In the first stage of a drum motor's gearbox, this wheel is driven at 131 rpm by a 14-tooth pinion, module 2 with 13 degrees of left-hand helix and a profile shifted outward by 0.4 module, on centres 91.3 mm apart, and it passes up to 171 N m to its shaft. Measured from the shaft's shoulder, the pinion's teeth lie at 9 to 38 mm and the inner ring of a 30 x 62 x 16 bearing begins at 45 mm; the seat is 35.02 mm in diameter, with a 10 x 8 x 40 key. A neighbouring shaft, 110.3 mm away, carries a hub of 58 mm diameter beside the teeth, and 600 wheels are needed a year.

The centre distance calls for 75 teeth. Their profile is shifted inward by 0.4 module, as much as the pinion's is shifted outward, so the centres stay put. The wheel is then 156.3 mm across and clears the neighbouring hub by about 3 mm.

The teeth are 25 mm wide and lie within the pinion's 29, so small errors along the axis cost no contact. They carry 171 N m / 77 mm = 2.2 kN. 16MnCr5 is case-hardened for the flanks, which are ground after the quench.

The hub fills the 45 mm from shoulder to bearing. It is 56 mm thick, which would rub on the bearing's standing outer ring, so its last 1.5 mm is a nose of 44 mm that presses on the inner ring.

The bore is 0.02 mm tight on the seat, and a keyway is broached through it. If the key took all the torque, it would bear 9,800 N / (30 x 3 mm) = 109 MPa.

The model, in build123d:

```python
"""First wheel. z = 0 is the middle of its teeth; the shaft's shoulder lies at z = -23.5 and the bearing at z = 21.5.

A name that ends in _X is a station along the drum's axis, from the middle of the drum.
"""

from math import acos, atan, cos, degrees, pi, radians, sin, tan
from build123d import *

EDGE = 1
NOSE = 0.4
KEY = {35: (10, 8, 40, 5, 3.3), 40: (12, 8, 63, 5, 3.3), 55: (16, 10, 63, 6, 4.3)}
KEY_CORNER = 0.3  # radius at the floor of seat and keyway
PRESSURE_ANGLE, HELIX, TIP_CHAMFER, THINNING = 20, 13, 1, 0.12  # each tooth is thinned by half the backlash
ROOT_ROUND, DEEP_ROOT_ROUND, RIM_ROOT_ROUND = 0.42, 0.5, 0.38  # modules: what a hob of ISO 53 profile A generates, the same far under the base circle, and what a rim with inside teeth is given, not used here
MODULE_1 = 2
FIRST_WHEEL_TEETH = 75
INPUT_SHIFT = 0.4  # modules of profile shift, outward on the input pinion and inward on its wheel
FIRST_MESH_X = -127.5
FIRST_WHEEL_W = 25
SECOND_MESH_X = -174
COUNTER_W = 46
FIRST_SEAT_D, FIRST_HUB_D, FIRST_NOSE_D, FIRST_NOSE_L = 35, 56, 44, 1.5  # the hub's nose bears on the inner ring alone
CAGE_X = (-200, -106)
CUT = Mode.SUBTRACT


def polar(r, angle):
    return r * cos(radians(angle)), r * sin(radians(angle))


def around(r, angles, z=0, facing=Location()):
    """Places on a circle about z."""
    return [Rot(0, 0, angle) * Pos(r, 0, z) * facing for angle in angles]


def evenly(count, first=0):
    return [first + 360 * k / count for k in range(count)]


def outline(*corners, plane=Plane.XZ, zero=0):
    """A closed outline through (r, z) corners, with z counted from zero. A third number rounds the corner, or chamfers it if negative."""
    with BuildSketch(plane) as sketch:
        with BuildLine():
            Polyline(*[(c[0], c[1] - zero) for c in corners], close=True)
        make_face()
        for r, z, size in (c for c in corners if len(c) == 3):
            corner = sketch.vertices().sort_by_distance((r, z - zero, 0))[0]
            fillet(corner, size) if size > 0 else chamfer(corner, -size)
    return sketch.sketch


def keyway(d, z0, z1):
    with BuildPart() as way:
        with BuildSketch(Plane.XY.offset(z0)):
            Rectangle(d / 2 + KEY[d][4], KEY[d][0], align=(Align.MIN, Align.CENTER))
        extrude(amount=z1 - z0)
        fillet(way.edges().filter_by(Axis.Z).group_by(Axis.X)[-1], KEY_CORNER)
    return way.part


def pitch_radius(module, teeth, helix=0):
    return module * teeth / 2 / cos(radians(helix))


def tooth_tips(module, teeth, middle, width, helix=0, shift=0):
    """The two chamfered corners of a gear's blank."""
    return [(pitch_radius(module, teeth, helix) + (1 + shift) * module, middle + side * width / 2, -TIP_CHAMFER) for side in (-1, 1)]


def gap_outline(module, teeth, helix=0, shift=0, inner=False):
    """The gap between two involute teeth, centred on x, rounded at their roots and open past their tips."""
    pitch_r, pressure, out = pitch_radius(module, teeth, helix), atan(tan(radians(PRESSURE_ANGLE)) / cos(radians(helix))), -1 if inner else 1
    base_r, root_r, mouth_r = pitch_r * cos(pressure), pitch_r - out * (1.25 - shift) * module, pitch_r + out * (1.15 + shift) * module
    lean, rounding = acos(base_r / max(base_r, root_r)), module * (RIM_ROOT_ROUND if inner else DEEP_ROOT_ROUND if base_r - root_r > module / 2 else ROOT_ROUND)
    toe_r = root_r + out * rounding * (1 - sin(lean))
    foot_r = max(base_r, toe_r)

    def half(r):
        roll = acos(base_r / r)
        return degrees((pi / 2 - 2 * shift * tan(radians(PRESSURE_ANGLE))) / teeth + THINNING / 2 / pitch_r + out * (tan(roll) - roll - tan(pressure) + pressure))

    radii = [foot_r + (mouth_r - foot_r) * (k / 5) ** 1.5 for k in range(6)]
    floor = half(foot_r) - degrees(rounding * cos(lean) / root_r)
    with BuildSketch() as gap:
        with BuildLine():
            for side in (-1, 1):
                Spline(*[polar(r, side * half(r)) for r in radii])
                if toe_r < foot_r:
                    Line(polar(toe_r, side * half(foot_r)), polar(foot_r, side * half(foot_r)))
                TangentArc(polar(root_r, side * floor), polar(toe_r, side * half(foot_r)), tangent=polar(1, side * (floor + 90)))
            CenterArc((0, 0), mouth_r, -half(mouth_r), 2 * half(mouth_r))
            CenterArc((0, 0), root_r, -floor, 2 * floor)
        make_face()
    return gap.face()


def tooth_gaps(module, teeth, width, helix=0, shift=0):
    """What the hob takes from a blank about z = 0, where a tooth is centred on x. A positive helix is right-handed."""
    run = width + 2 * TIP_CHAMFER
    twist, face = degrees(run * tan(radians(helix)) / pitch_radius(module, teeth, helix)), gap_outline(module, teeth, helix, shift)
    gap = Solid.extrude_linear_with_rotation(face, (0, 0, 0), (0, 0, run), twist) if helix else Solid.extrude(face, (0, 0, run))
    return [place * gap for place in around(0, evenly(teeth, 180 / teeth - twist / 2), -run / 2)]


FIRST_HUB_X = (SECOND_MESH_X + COUNTER_W / 2, CAGE_X[1])


def first_wheel_section():
    (start, end), bore_r, hub_r = FIRST_HUB_X, FIRST_SEAT_D / 2, FIRST_HUB_D / 2
    return outline((bore_r, start, -EDGE), (hub_r, start, -EDGE), (hub_r, FIRST_MESH_X - FIRST_WHEEL_W / 2, 2),
                   *tooth_tips(MODULE_1, FIRST_WHEEL_TEETH, FIRST_MESH_X, FIRST_WHEEL_W, HELIX, -INPUT_SHIFT),
                   (hub_r, FIRST_MESH_X + FIRST_WHEEL_W / 2, 2), (hub_r, end - FIRST_NOSE_L, -EDGE), (FIRST_NOSE_D / 2, end - FIRST_NOSE_L, NOSE), (FIRST_NOSE_D / 2, end),
                   (bore_r, end, -0.5), zero=FIRST_MESH_X)


slot = keyway(FIRST_SEAT_D, *(x - FIRST_MESH_X for x in FIRST_HUB_X))
with BuildPart() as wheel:
    revolve(first_wheel_section(), Axis.Z)
    add(slot, mode=CUT)
    add(tooth_gaps(MODULE_1, FIRST_WHEEL_TEETH, FIRST_WHEEL_W, HELIX, -INPUT_SHIFT), mode=CUT)

result = wheel.part
```
